A quadcopter's battery, 70 x 18 x 13 mm and up to 40 g, lies crosswise under a flat frame, and an elastic net presses it upwards with about 23 N. We need the layer between pack and frame, 1,500 a year: it must stop the pack sliding under 1.6 N of inertia and keep its soft skin off two steel nuts, whose flanges are 4.6 mm across, stand 0.5 mm below the frame and lie 18.03 mm to the left and right of the middle. Between the nuts the frame has a 5 mm hole in the middle and, on each side, an opening that widens from 7.5 mm at 6.2 mm out to 17.5 mm at 11.6 mm out, then narrows to two points 17.2 mm out; between these the nut's seat juts in to 15 mm out. It is used outdoors, and packs are pushed in and pulled out across it many times.

The pack needs grip and a gap over the nuts, and a soft sheet gives both. I cut the pad from 2 mm self-adhesive EPDM, which stands up to weather, on a steel-rule die; one stroke makes outline and holes.

At 2 mm thick it holds the pack 1.5 mm below the nuts' flanges. It is 48 mm long, so it reaches past both nuts, and 12 mm wide, which keeps it inside the 18 mm pack. Two 5.2 mm holes clear the 4.6 mm flanges by 0.3 mm all round and leave 3.4 mm of rubber to each long edge. The frame's openings leave about 250 of the pad's 520 mm² without backing. On the rest the pressure is still low, 23 N / 270 mm² = 0.085 MPa, so the rubber hardly flattens. Corners of 4 mm radius are less likely to peel when a pack is pushed across them.

CAD program (FreeCAD, mm):

```python
"""Battery pad."""

import math
import FreeCAD as App
import Part
from FreeCAD import Vector

STACK_SQUARE = 25.5  # standard whoop board pattern, turned 45 degrees
STACK_R = STACK_SQUARE / math.sqrt(2)
PAD_L, PAD_W, PAD_T, PAD_R, PAD_HOLE = 48, 12, 2, 4, 5.2  # keeps a 70 x 18 x 13 pack 1.5 off the press nuts
STACK = [(0, -STACK_R), (0, STACK_R), (STACK_R, 0), (-STACK_R, 0)]

pad = Part.makeBox(PAD_L, PAD_W, PAD_T, Vector(-PAD_L / 2, -PAD_W / 2, -PAD_T))
corners = [e for e in pad.Edges if e.BoundBox.ZLength > PAD_T / 2]
pad = pad.makeFillet(PAD_R, corners)
for x, y in STACK[2:]:
    pad = pad.cut(Part.makeCylinder(PAD_HOLE / 2, PAD_T + 2, Vector(x, y, -PAD_T - 1)))

result = pad
Part.show(result)
```
